Job: the last gear of a micro servo, 0.18 N m at stall, 90° each way. Heights are above the servo's base.

- Driving pinion: 7 teeth, module 0.4, 25°, shift +0.3, tip 3.76 mm, axis 6.0 mm away, teeth 19.8 to 24.5. The PBT wheel below it, 9.6 mm across, tops out at 19.8.
- Below on your axis: a free gear ending at 20.05.
- Sensor shaft, 1.2 mm, up to 24.4; flats 0.9 mm apart over its last 2 mm. Turn it without play and never push it endwise. Hardened steel in a bore of the case, it is also your lower bearing.
- Bearing sleeve: bore 5.06, outside 6.5 mm, from 24.6 to 27.35.
- Stop ribs: faces 1.25 mm from the axis, on the pinion's side, undersides at 24.7. Roof 25.9, wall 5.03 mm from the axis.
- Hub: underside 27.4, 20-tooth spline socket, 4.76 over 4.26 mm for a push fit on a 4.8 over 4.3 mm spline, 2.5 mm deep. A 2 mm screw comes through it.

Greased. 200,000 a year.

Centres of 6.0 mm and a 7-tooth pinion give 23 teeth. The tooth force is 0.18 / 0.0046 = 39 N, so I use glass-filled nylon and a 4.4 mm face. Teeth, journal, spline and stop lug are one moulding, which keeps them true to each other.

The lug is 2.5 mm wide, twice the ribs' offset, and so lands flat at 90°. It stands on three teeth opposite the pinion, which never come into mesh.

The socket is 4.5 mm deep and leaves 0.2 mm over the sensor shaft. Its lower part is round, 1.21 mm, and carries side load. The upper part has flats with four small ribs that crush and take up the play.

A groove 2.8 mm deep in the underside evens out the wall. The gate sits in a 0.4 mm well, because the wheel below passes only 0.3 mm away. The spline has a lead-in, and a 1.6 mm pilot hole takes the screw.

CAD program (build123d, mm):

```python
"""Output gear. z = 0 is its underside, 20.1 above the servo's base; the driving pinion lies toward +x."""

import math
from collections import namedtuple
from build123d import *

CASE_H = 22.6
DRAFT = 0.5
WALL = 1
FIT = 0.05  # whole play across the sensor shaft's flats, before the ribs
LEAD_IN = 0.2
TURRET_D, TURRET_H = 11.6, 4.3
Stage = namedtuple("Stage", "module pinion wheel shift pinion_d wheel_d face")
STAGES = [
    Stage(0.3, 7, 30, 0.4, 2.85, 9.4, 0.8),
    Stage(0.25, 10, 38, 0.5, 3.2, 9.9, 1.1),
    Stage(0.25, 11, 37, 0.35, 3.42, 9.6, 2),  # eleven teeth leave a rim round the sensor shaft
    Stage(0.4, 7, 23, 0.3, 3.76, 9.76, 4.4),
]
PRESSURE_ANGLE = 25  # for broad roots
ROOT_CLEARANCE, THINNING = 0.15, 0.05  # modules
WHEEL_ROUND = 0.45
END_PLAY = 0.05
WHEEL_GAP = 0.3
GATE_WELL_D = 1.4
WELL_FLOOR = 15.1
WELL_GAP = 0.2
JOURNAL_D = 5
SLEEVE_D = 6.5
STOP_W = 2.5
STOP_GAP = 0.2
GROOVE_INNER, GROOVE_OUTER, GROOVE_DEPTH = 3.4, 5.4, 2.8
OUTPUT_GATE_X, OUTPUT_GATE_WELL = 3.15, 0.4
SOCKET_DEPTH, SOCKET_PLAY = 4.5, 0.01
KEY_RIB_D, KEY_RIB_PITCH, KEY_CRUSH = 0.3, 0.5, 0.04  # four ribs take the play off the sensor shaft's flats
SPLINE_D = 4.8
SPLINE_ROOT = 4.3
SPLINE_TEETH = 20
SPLINE_L = 2.5
ARM_PILOT_D, ARM_PILOT_DEPTH = 1.6, 4.5  # for the 2 mm arm screw
HUB_Z = 27.4
POT_SHAFT_D = 1.2
POT_FLATS = 0.9
POT_KEY_L = 2


def centres(stage):
    return stage.module * (stage.pinion + stage.wheel) / 2


CEILING = CASE_H + TURRET_H - WALL  # inside the turret
FIRST_Z = WELL_FLOOR + WELL_GAP
SECOND_Z = FIRST_Z + STAGES[0].face + WHEEL_GAP
THIRD_Z = SECOND_Z + STAGES[1].face + WHEEL_GAP
OUTPUT_Z = THIRD_Z + STAGES[2].face + WHEEL_GAP
UP = (Align.CENTER, Align.CENTER, Align.MIN)
DOWN = (Align.CENTER, Align.CENTER, Align.MAX)


def polar(radius, angle):
    return radius * math.cos(angle), radius * math.sin(angle)


def involute_teeth(module, count, shift, tip, mate_reach, rounding, turn, z):
    """A spur gear's section with rounded roots; the first tooth points along x, turned on by that part of a pitch."""
    pressure = math.radians(PRESSURE_ANGLE)
    base = module * count / 2 * math.cos(pressure)
    root = mate_reach - module * ROOT_CLEARANCE
    foot, step = root + module * rounding, 2 * math.pi / count

    def half_tooth(radius):
        roll = math.acos(min(base / radius, 1))
        return (math.pi / 2 + 2 * shift * math.tan(pressure) - THINNING) / count + math.tan(pressure) - pressure - math.tan(roll) + roll

    radii = [foot + (tip - foot) * k / 6 for k in range(7)]
    with BuildSketch(Plane.XY.offset(z)) as section:
        with BuildLine():
            for tooth in range(count):
                middle = (tooth + turn) * step
                rising = [polar(r, middle - half_tooth(r)) for r in radii]
                falling = [polar(r, middle + half_tooth(r)) for r in reversed(radii)]
                Spline(rising)
                ThreePointArc(rising[-1], polar(tip, middle), falling[0])
                Spline(falling)
                ThreePointArc(falling[-1], polar(root, middle + step / 2), polar(foot, middle + step - half_tooth(foot)))
        make_face()
    return section.sketch


def wheel_teeth(stage, turn):
    return involute_teeth(stage.module, stage.wheel, -stage.shift, stage.wheel_d / 2, centres(stage) - stage.pinion_d / 2, WHEEL_ROUND, turn, 0)


def serration(undersize, z):
    """The output spline's section."""
    step = 2 * math.pi / SPLINE_TEETH
    corners = ((SPLINE_ROOT, -0.4), (SPLINE_D, -0.1), (SPLINE_D, 0.1), (SPLINE_ROOT, 0.4))
    with BuildSketch(Plane.XY.offset(z)) as section:
        Polygon(*[polar((d - undersize) / 2, (tooth + part) * step) for tooth in range(SPLINE_TEETH) for d, part in corners], align=None)
    return section.sketch


def flatted(diameter, flats, z, x=0):
    """A round section with two flats that face along x."""
    with BuildSketch(Plane.XY.offset(z)) as section:
        with Locations((x, 0)):
            Circle(diameter / 2)
            Rectangle(flats, 2 * diameter, mode=Mode.INTERSECT)
    return section.sketch


def rim(part, z, radius, x=0, y=0):
    """The circular edge of that radius about an upright axis."""
    return [e for e in part.edges().filter_by(GeomType.CIRCLE) if (e.arc_center - Vector(x, y, z)).length < 0.01 and abs(e.radius - radius) < 0.015]


stage, spline_z = STAGES[3], HUB_Z - OUTPUT_Z
height, socket_d, key_l = spline_z + SPLINE_L, POT_SHAFT_D + SOCKET_PLAY, POT_KEY_L - END_PLAY
with BuildPart() as gear:
    extrude(wheel_teeth(stage, 0.5), stage.face)
    Cylinder(JOURNAL_D / 2, spline_z - LEAD_IN, align=UP)
    chamfer(rim(gear, spline_z - LEAD_IN, JOURNAL_D / 2), LEAD_IN / 4)
    extrude(serration(0, stage.face), height - stage.face)
    with BuildSketch(Plane.XZ):  # lead-in of the spline
        Polygon((SPLINE_D / 2 - 2 * LEAD_IN, height), (JOURNAL_D / 2, height), (JOURNAL_D / 2, height - 2.5 * LEAD_IN), align=None)
    revolve(axis=Axis.Z, mode=Mode.SUBTRACT)

    # The stop lug stands on three teeth that never come into mesh
    with BuildSketch():
        Circle(stage.wheel_d / 2)
        Circle(SLEEVE_D / 2 + STOP_GAP, mode=Mode.SUBTRACT)
        Rectangle(TURRET_D, STOP_W, align=(Align.MAX, Align.CENTER), mode=Mode.INTERSECT)
    extrude(amount=CEILING - STOP_GAP - OUTPUT_Z)

    with BuildSketch(Plane.XZ):  # cored to an even wall
        with Locations(((GROOVE_INNER + GROOVE_OUTER) / 4, 0)):
            Trapezoid((GROOVE_OUTER - GROOVE_INNER) / 2, GROOVE_DEPTH, 90 - 4 * DRAFT, align=(Align.CENTER, Align.MIN))
    revolve(axis=Axis.Z, mode=Mode.SUBTRACT)
    with Locations((OUTPUT_GATE_X, 0)):  # a well keeps the gate's stub off the third gear's wheel
        Cone(GATE_WELL_D / 2, GATE_WELL_D / 2 - LEAD_IN, OUTPUT_GATE_WELL, align=UP, mode=Mode.SUBTRACT)

    # The socket slides on the sensor shaft and never bottoms: round where it carries side load, keyed at its far end
    Cylinder(socket_d / 2, SOCKET_DEPTH - key_l, align=UP, mode=Mode.SUBTRACT)
    chamfer(rim(gear, 0, socket_d / 2), LEAD_IN / 2)
    extrude(flatted(socket_d, POT_FLATS + FIT, SOCKET_DEPTH - key_l), key_l, mode=Mode.SUBTRACT)
    with Locations((0, 0, SOCKET_DEPTH)):
        with GridLocations(POT_FLATS - KEY_CRUSH + KEY_RIB_D, KEY_RIB_PITCH, 2, 2):
            Cylinder(KEY_RIB_D / 2, key_l - LEAD_IN, align=DOWN)
    with Locations((0, 0, height)):
        Cylinder(ARM_PILOT_D / 2, ARM_PILOT_DEPTH, align=DOWN, mode=Mode.SUBTRACT)
    chamfer(rim(gear, height, ARM_PILOT_D / 2), LEAD_IN)

result = gear.part
```
